A bearing's inner ring has to be locked to a plain 20 mm h9 shaft that turns one way, using hand tools, and released later. The ring ends in a cam, 0.8 mm off centre. Measured from the bearing's centre plane, the cam runs from 13.05 to 17.05 mm and grows by 7 degrees a side to 26 mm at its tip. The locking part hooks over it and carries an M6 set screw, 6 mm long, that bites the shaft. A fixed seal guard ends at 11.7 mm, the room along the shaft ends at 32.9 mm, and the housing leaves a 50 mm opening round it. Jams push 1,000 N along the shaft. 50,000 a year.

The collar wedges by turning, so its recess has the cam's 0.8 mm offset. The 26.1 mm mouth slips over the cam and widens inward by 7 degrees a side. After about 39 degrees of turn on a shaft without play, the two jam and pinch the shaft. The undercut draws the collar toward the ring. The wedge is at most 0.8 / 13, or 3.5 degrees, so friction holds it.

It is turned from 42CrMo4 bar bought tempered, then zinc plated. That is strong enough for the 2.2 mm wall at the recess's thin side and needs no hardening.

At 33 mm outside and 20.1 mm bore, the wall at the screw is 6.4 mm, a full diameter of M6 thread. The screw ends 0.5 mm below the surface when it meets the shaft. A blind 5 mm hole, 3 mm deep, takes a punch for tightening and release.

The part in FreeCAD (millimetres):

```python
"""Collar."""

from math import radians, tan

import FreeCAD as App
import Part
from FreeCAD import Vector

INNER_W = 34.1
EDGE, LEAD_IN = 0.3, 0.5
COLLAR_D, COLLAR_BORE, COLLAR_W, COLLAR_EDGE, OVERALL_W = 33, 20.1, 13.5, 1, 43.7
SCREW_D = 6
DRIVE_D = 5
CAM_D = 26
CAM_OFFSET = 0.8
CAM_TAPER = 7
CAM_PLAY = 0.1
ROOT_R = 0.5
DRIVE_DEPTH = 3
COLLAR_FRONT = OVERALL_W - INNER_W / 2
COLLAR_BACK = COLLAR_FRONT - COLLAR_W
SCREW_Z = (COLLAR_FRONT + INNER_W / 2) / 2
CAM_DEPTH, CAM_SLOPE = INNER_W / 2 - COLLAR_BACK, tan(radians(CAM_TAPER))


def circles(shape):
    return [e for e in shape.Edges if isinstance(e.Curve, Part.Circle)]


def circles_at(shape, z):
    return [e for e in circles(shape) if abs(e.Curve.Center.z - z) < 1e-4]


mouth = (CAM_D + CAM_PLAY) / 2
part = Part.makeCylinder(COLLAR_D / 2, COLLAR_W, Vector(0, 0, COLLAR_BACK))
part = part.makeChamfer(COLLAR_EDGE, circles_at(part, COLLAR_FRONT))

# Eccentric recess, undercut like the cam
recess = Part.makeCone(
    mouth,
    mouth + CAM_DEPTH * CAM_SLOPE,
    CAM_DEPTH,
    Vector(CAM_OFFSET, 0, COLLAR_BACK),
)
part = part.cut(recess)
part = part.makeFillet(ROOT_R, circles_at(part, INNER_W / 2))
part = part.makeChamfer(LEAD_IN, circles_at(part, COLLAR_BACK))

part = part.cut(
    Part.makeCylinder(COLLAR_BORE / 2, COLLAR_W, Vector(0, 0, COLLAR_BACK))
)
bore_edges = [
    e for e in circles(part) if abs(e.Curve.Radius - COLLAR_BORE / 2) < 1e-4
]
part = part.makeChamfer(LEAD_IN, bore_edges)

# M6 thread for the set screw, and the blind hole for a punch
screw = Part.makeCylinder(
    SCREW_D / 2, COLLAR_D, Vector(0, 0, SCREW_Z), Vector(1, 0, 0)
)
drive = Part.makeCylinder(
    DRIVE_D / 2,
    2 * DRIVE_DEPTH,
    Vector(0, DRIVE_DEPTH - COLLAR_D / 2, SCREW_Z),
    Vector(0, -1, 0),
)
sink_r = DRIVE_D / 2 + EDGE
sink = Part.makeCone(
    0,
    2 * sink_r,
    2 * sink_r,
    Vector(0, sink_r - COLLAR_D / 2, SCREW_Z),
    Vector(0, -1, 0),
)
part = part.cut(screw).cut(drive).cut(sink)

result = part
Part.show(result)
```
